A compass takes accessories on a round shank, 3.5 mm in diameter, in a plastic socket. One bolt per compass, 300,000 a year, must grip the shank when a thumb nut draws it outward, and free it after half a turn back.

Take the crossing of bolt axis and shank axis as datum. The socket is 7.2 mm thick across both axes, and its inner face lies 3.9 mm from the datum. The bolt goes in from that side, and the socket can follow whatever shape its head has. The shank's bore is 3.6 mm and backs the shank on the outer side.

Outward, the washer's seat is at 4.6 mm and the washer is 1.21 mm thick. The nut has an M2.5 thread and takes up to 3.5 mm of bolt. With the shank out, the bolt must not turn, or the next accessory will not find its way in.

Users change accessories by feel, so the bolt must stay lined up by itself. Its head is a cylinder 5.2 mm in diameter and 5.3 mm long, with two flats 4.2 mm apart. The flats lie square to the shank, and a matching seat in the socket keeps the bolt from turning.

A 3.6 mm eye runs through from flat to flat, and both its mouths are countersunk by 0.45 mm to guide the shank in. On either side of the eye 0.8 mm of metal remains at the middle, thinning to nothing just short of the flats. Drawn outward, the eye pinches the shank against the wall of the bore.

The M2.5 stem ends 8.6 mm from the datum, which puts 2.8 mm of it in the nut. The bolt is brass: cold-headed, trimmed to its flats, drilled, thread-rolled and nickel-plated.

CAD program (CadQuery, mm):

```python
"""Socket bolt."""

import cadquery as cq

BORE_PLAY = 0.1
LEG_W = 7.8
PAD_H = 0.7
SHANK_D = 3.5
BOLT_D = 2.5
BOLT_IN_NUT = 2.8
SHANK_EYE_D = 5.2
EYE_RIM = 0.9
EYE_FLAT = 0.5
EYE_LEAD_IN = 0.45
WASHER_T = 1.21
SOCKET_FACE = LEG_W / 2 + PAD_H


def clamp_bolt(head, held_d, eye_l, face):
    # Along z, with its countersunk eye along x at the origin
    shank = cq.Workplane("XY").circle(BOLT_D / 2).extrude(face + WASHER_T + BOLT_IN_NUT)
    bolt = head.union(shank).faces(">Z").edges().chamfer(0.25)
    bore_d = held_d + BORE_PLAY
    for plane, side in (("ZY", -1), ("YZ", 1)):
        bolt = bolt.copyWorkplane(
            cq.Workplane(plane, origin=(side * eye_l / 2, 0, BORE_PLAY / 2))
        ).cskHole(bore_d, bore_d + 2 * EYE_LEAD_IN, 90)
    return bolt


# Two flats keep the eye in line with the bore
eye_l = SHANK_EYE_D - 2 * EYE_FLAT
head = (
    cq.Workplane("XY")
    .cylinder(SHANK_D + 2 * EYE_RIM, SHANK_EYE_D / 2)
    .edges("%CIRCLE")
    .fillet(0.2)
    .intersect(cq.Workplane("XY").box(eye_l, 2 * SHANK_EYE_D, 2 * SHANK_EYE_D))
)

result = clamp_bolt(head, SHANK_D, eye_l, SOCKET_FACE)
```
